- Carries a child's fingertip push from outside a toy's lamp housing to a latching switch inside.
- Datum: the free end of the switch's stem, with outward positive.
- The stem is 2.8 mm square. It travels 2 mm inward at about 2 N.
- The switch's body begins at -3.0 mm and must not be touched at full travel.
- The housing's wall lies from +1.2 to +2.8 mm. A round 6.9 mm hole in it is centred on the stem.
- The button must stay proud of the wall when fully pressed, and must not come out through the hole.
- Used indoors, by children from three years; 100,000 a year.

The button has to ride on the stem, yet be unable to leave through the wall. I mould it in ABS as a stepped round plug.

- The shank is 6.4 mm across, which leaves 0.25 mm all round in the hole.
- It ends at +5.3 mm, so it stands 2.5 mm proud, and still 0.5 mm after the 2 mm push.
- An 8.8 mm flange behind the wall can't pass the hole. Its face is at +0.8 mm, 0.4 mm short of the wall, so the switch and not the wall sets the rest position.
- A 2.75 mm square socket grips the 2.8 mm stem. It is only 0.7 mm deep, because the skirt round it must stop 0.3 mm short of the switch's body at full travel.
- A 2.4 mm core up the middle leaves 2 mm walls and a 1.4 mm end, so the fingertip face is less likely to sink. The gate goes on the hidden flange.

The part in CadQuery (millimetres):

```python
"""Button. Stands on the switch's stem, whose end is at z = 0; its flange behind the wall keeps it there."""

from math import radians, sin
import cadquery as cq

DRAFT = 1.0
HALF_LENGTH = 52.7
BUTTON_D = 6.4
BUTTON_OUT = 2.4
BOARD_X = -39.8
SWITCH_OUT = 10
SWITCH_STEM = 2.8

top = BOARD_X - SWITCH_OUT + HALF_LENGTH + BUTTON_OUT
button = (
    cq.Workplane("XZ")
    .polyline([(0, top), (BUTTON_D / 2 - 0.05, top), (BUTTON_D / 2, 0.8), (4.4, 0.8), (4.4, -0.7), (0, -0.7)])
    .close()
    .revolve(360, (0, 0), (0, 1))
    .edges(">Z")
    .fillet(0.6)
)

stem = cq.Workplane("XY", origin=(0, 0, -0.7)).rect(SWITCH_STEM - 0.05, SWITCH_STEM - 0.05).extrude(0.7)
depth = top - 1.4
core = cq.Workplane(obj=cq.Solid.makeCone(2.4 / 2, 2.4 / 2 - depth * sin(radians(DRAFT)), depth))

result = button.cut(stem).cut(core)
```
